Two passive links keep a sewer crawler's camera level while its arm rises and falls. At two per crawler, 600 are needed a year. Take the lower pivot as origin, x forward, z up.

Requirements:
- The upper pivot moves from (89.4, 226.1) raised to (241.6, 27.2) lowered.
- Each pivot is an 8 mm journal in a flanged polymer bush, 10 mm outside, with 3 mm of its length to be housed.
- Sideways there are 3.8 mm between the bush flange and the body's rail.
- When lowered, a fixed 7 mm sleeve crosses the link's plane at (66, -2.5). A 12 mm gas spring then runs from (-36, -1) to (36.3, 57.7). The body's front block, with its flat top at z = 17, begins at x = 242, right under the upper pivot. The link must clear all three, even when someone leans on the camera and the lift slips 1.2 mm further down, onto a rubber cap on the block.
- Load: 700 N of compression, lowered, when someone leans on the camera.
- Wet, with grit; no lubrication.

A straight bar between the pivots fails on room. Lowered, its centreline would pass only 9.9 mm from the sleeve's centre, while half an 18 mm bar and half the sleeve need 12.5 mm. So the link gets a knee near its lower end, 49 mm above the pivot when raised, which lifts it over the sleeve and still passes under the gas spring. The upper end, with its 9 mm radius, stands only 1.2 mm above the front block. So when the lift slips down onto the rubber cap, the link as drawn lands on the block too, and misses that need. Its lower edge must lose 1 mm over the last 20 mm at the upper end: that gives the cap 1 mm to yield, and leaves 3 mm of steel beside the bush hole.

The knee stands 19 mm off the line of force, so 700 N bends it with 13.3 N m. An 18 x 3 mm section has a modulus of 162 mm³: 82 MPa, plus 13 MPa of direct compression, within what 316 bears. Sideways, the 3 mm thickness buckles at about 1.3 kN with hinged ends, nearly twice the load.

The shape is flat, so it is laser-cut from 3 mm sheet, which also suits the bush's length. Both 10 mm bush holes are then drilled and reamed in a jig, because their distance must match the arm's.

CAD program (OpenSCAD, mm):

```openscad
// Link, drawn raised: origin on the lower pivot, x forward, y up (the brief's z), z through the sheet.

$fn = 96;

PLATE_T = 3;
LINK_W = 18;
LINK_KNEE = 49;
LINK_BUSH = [8, 10, 4, 15];
ARM_TILT = 63;
ARM_PIVOT = [242, 23];
KNEE_R = 20;
eps = 0.01;

function polar(r, angle, centre = [0, 0]) = centre + r * [cos(angle), sin(angle)];

// Points along an arc, both ends included.
function arc(r, start, end, centre) =
    let (n = ceil(abs(end - start) * $fn / 360))
    [for (i = [0:n]) polar(r, start + (end - start) * i / n, centre)];

function heading(a, b) = atan2(b[1] - a[1], b[0] - a[0]);

// Turns a point given along and square to the raised arm into x and y from the arm's lower pivot. The link's pivots lie the same way apart.
function on_arm(spot) = polar(spot[1], ARM_TILT + 90, polar(spot[0], ARM_TILT));

ends = [[0, 0], on_arm(ARM_PIVOT)];

module link_outline() {
    knee = [-1, LINK_KNEE];
    lower = heading(ends[0], knee);
    upper = heading(knee, ends[1]);
    bend = polar(KNEE_R / cos((lower - upper) / 2), (lower + upper) / 2 - 90, knee);

    polygon(concat(
        arc(KNEE_R - LINK_W / 2, lower + 90, upper + 90, bend),
        arc(LINK_W / 2, upper - 90, upper + 90, ends[1]),
        arc(KNEE_R + LINK_W / 2, upper + 90, lower + 90, bend),
        arc(LINK_W / 2, lower + 90, lower + 270, ends[0])
    ));
}

module link() {
    difference() {
        linear_extrude(PLATE_T)
            link_outline();
        for (spot = ends)
            translate([spot[0], spot[1], -eps])
                cylinder(d = LINK_BUSH[1], h = PLATE_T + 2 * eps);
    }
}

link();
```
